- Job: guide an aluminium piston in the bore of an electric cylinder, so that metal never touches metal.
- Bore: 80 mm, honed and anodised aluminium, greased.
- Seat on the piston: 72 mm diameter, 20 mm long, between a 78.5 mm shoulder and a flange that is screwed on afterwards.
- A steel key, 12 mm wide, runs along the bore and stands 6 mm into it. The piston does not turn.
- Side load about 300 N; speed up to 417 mm/s; strokes of up to 500 mm, several hours a day.
- Room temperature, with some warmth from the drive.
- The part must be replaceable without machining the piston. Production takes 240 a year.

The load is light: 300 N on 79.7 × 19.8 mm is 0.2 MPa. Acetal slides well on anodised aluminium at that pressure, and it turns cleanly from tube, which suits 240 a year better than a mould.

The ring is 19.8 mm high, within 0.1 mm, so the shoulder and the flange shut it in with 0.1 to 0.3 mm of end play, and it needs no glue. At the seat's full 20 mm it would have none: 30 °C warmer, acetal grows about 0.05 mm more than aluminium over that length, and the flange would pinch the ring so that it could not slide freely on its seat. Its bore is 71.91 mm, slightly under the seat, so it grips there. Sprung on, it measures about 79.8 mm outside, which leaves 0.2 mm of play in the bore.

The key has to pass, so I mill the ring open over a width of 14 mm, 1 mm clear on each side. The same gap lets the ring open to go on and come off. It also gives the plastic somewhere to grow when warm. The ring still grows in diameter, and about 14 °C warmer it no longer grips its seat, but the shoulder, the flange and the key keep it in place. If it reaches the bore, the gap closes a little and the ring does not jam: only its 3.9 mm wall has to fit in the 4 mm between seat and bore.

CAD program (build123d, mm):

```python
"""Wear ring."""

from build123d import *

BARREL_BORE = 80
RING_ID, RING_OD, RING_H, KEYWAY_W = 72, 79.7, 19.8, 14  # the height leaves end play in a seat 20 long


def slab(x0, x1, y0, y1, z0, z1, mode=Mode.ADD):
    """Adds or takes away a box given by its faces."""
    with Locations(((x0 + x1) / 2, (y0 + y1) / 2, (z0 + z1) / 2)):
        Box(abs(x1 - x0), abs(y1 - y0), abs(z1 - z0), mode=mode)


def outline(points, plane=Plane.XY):
    """A sketch through corners (u, v) or (u, v, radius)."""
    with BuildSketch(plane) as sketch:
        Polygon(*[p[:2] for p in points], align=None)
        for u, v, r in (p for p in points if len(p) == 3):
            fillet(sketch.vertices().sort_by_distance((u, v, 0))[0], r)
    return sketch.sketch


def turned(profile, grooves=()):
    """A solid of revolution through (radius, z), less outside grooves (diameter, from, to)."""
    with BuildPart() as part:
        revolve(outline(profile, Plane.XZ), Axis.Z)
        for d, z0, z1 in grooves:
            revolve(outline([(d / 2, z0), (d, z0), (d, z1), (d / 2, z1)], Plane.XZ), Axis.Z, mode=Mode.SUBTRACT)
    return part.part


def ring(inside, outside, height):
    return turned([(inside / 2, 0), (outside / 2, 0), (outside / 2, height), (inside / 2, height)])


RING_BORE = RING_ID - 0.09

with BuildPart() as wear:
    add(ring(RING_BORE, RING_OD, RING_H))
    slab(0, BARREL_BORE, -KEYWAY_W / 2, KEYWAY_W / 2, 0, RING_H, Mode.SUBTRACT)

result = wear.part
```
